Pallets are set down on this cover of the robot's right outer prong. It also closes the prong's side towards the fork slot.

Measure from the drive axle, the centre line and the floor. Supports end 167 mm up: a wall at 348 to 356 over the full length, but for a cable opening in its top edge from 425 to 361 ahead, and one at 506 to 511 from 384 ahead to 508 behind. M4 threads wait at 352 (540 and 345 ahead; 20, 365 and 524 behind) and at 478 (345 ahead; 86 and 412 behind).

The covers below run 602 ahead and behind and 538 out, with corners of radius 70. They step in to 513 between 320 ahead and 400 behind. The slot's edge is at 312. The fork passes at 305, and its cable fender, farther out, is up to 97 high.

Pallet blocks stand at 350 to 500 and may bring 5 kN. 300 a year.

Along most of its length the blocks' edges lie over one wall and within 6 mm of the other, so the deck mainly has to pass the load down. 3 mm S235 does that, laser-cut, bent and powder coated. Ahead of the outer wall only the cover below holds its edge, which needs a load test. The test must include the inner wall's cable opening: the sheet bridges its 64 mm, and from 425 to 384 ahead it has neither wall beneath it.

The outline follows the covers beneath, waist included, so no edge stands out.

Along the slot the sheet turns down into an apron 1020 mm long. It ends 100 mm above the floor, 3 mm over the fender, and stands 7 mm from the fork. Reliefs at both ends let the bend stop cleanly.

Eight M4 screws hold it. Their countersunk heads are 2.5 mm deep, so they fit in the sheet and no pallet catches on them.

CAD program (CadQuery, mm):

```python
"""Right deck."""

import cadquery as cq

HEIGHT = 170
END_Y, SIDE_X, WAIST_X, CORNER_R, NOSE_R, HAUNCH_R = 602, 538, 513, 70, 30, 6
NOSE_Y, HAUNCH_Y = -320, 400  # the recessed waist lies between these
SLOT_X = 312
SLOT_END_Y = 435
SKIN = 3
UNDER_DECK, APRON_Z = HEIGHT - SKIN, 100
WALL_X = 352
LID_SCREW_Y = 412
RIB_YS = (-345, 86)
RIB_SCREW_X = 478
OUTER_DECK_SCREW_Y = (-540, -345, 20, 365, 524)
CLEAR = {4: 4.5}
SINK = 2.24  # ISO 10642 head over thread diameter


def prong_plate(inner_x):
    """Plate of the right outer prong: round nose, waist, rear corner."""
    nose_side_y = NOSE_Y - (SIDE_X - WAIST_X)
    plate = (
        cq.Workplane("XY", origin=(0, 0, UNDER_DECK))
        .polyline([
            (inner_x, -END_Y), (SIDE_X, -END_Y), (SIDE_X, nose_side_y), (WAIST_X, NOSE_Y),
            (WAIST_X, HAUNCH_Y), (SIDE_X, HAUNCH_Y), (SIDE_X, END_Y), (inner_x, END_Y),
        ])
        .close()
        .extrude(SKIN)
    )
    for y, radius in ((-END_Y, CORNER_R), (nose_side_y, NOSE_R), (HAUNCH_Y, HAUNCH_R), (END_Y, CORNER_R)):
        corner = cq.selectors.NearestToPointSelector((SIDE_X, y, UNDER_DECK + SKIN / 2))
        plate = plate.edges("|Z").edges(corner).fillet(radius)
    return plate


def make_right_deck():
    apron = (-END_Y + 14, SLOT_END_Y - 3)

    # bend reliefs
    reliefs = cq.Workplane("XY", origin=(SLOT_X, apron[0] - 3, UNDER_DECK)).box(
        8, apron[1] - apron[0] + 6, SKIN, centered=False
    )

    bend = (
        cq.Workplane("XZ", origin=(0, apron[1], 0))
        .moveTo(SLOT_X + 8, HEIGHT)
        .lineTo(SLOT_X + 2 * SKIN, HEIGHT)
        .tangentArcPoint((-2 * SKIN, -2 * SKIN))
        .lineTo(SLOT_X, APRON_Z)
        .lineTo(SLOT_X + SKIN, APRON_Z)
        .lineTo(SLOT_X + SKIN, UNDER_DECK - SKIN)
        .tangentArcPoint((SKIN, SKIN))
        .lineTo(SLOT_X + 8, UNDER_DECK)
        .close()
        .extrude(apron[1] - apron[0])
    )

    # Clearance holes for ISO 10642 screws
    screws = [(WALL_X, y) for y in OUTER_DECK_SCREW_Y] + [(RIB_SCREW_X, y) for y in (*RIB_YS, LID_SCREW_Y)]
    return (
        prong_plate(SLOT_X)
        .cut(reliefs)
        .union(bend)
        .faces(">Z")
        .workplane(origin=(0, 0, HEIGHT))
        .pushPoints(screws)
        .cskHole(CLEAR[4], SINK * 4, 90, depth=SKIN)
    )


result = make_right_deck()
```
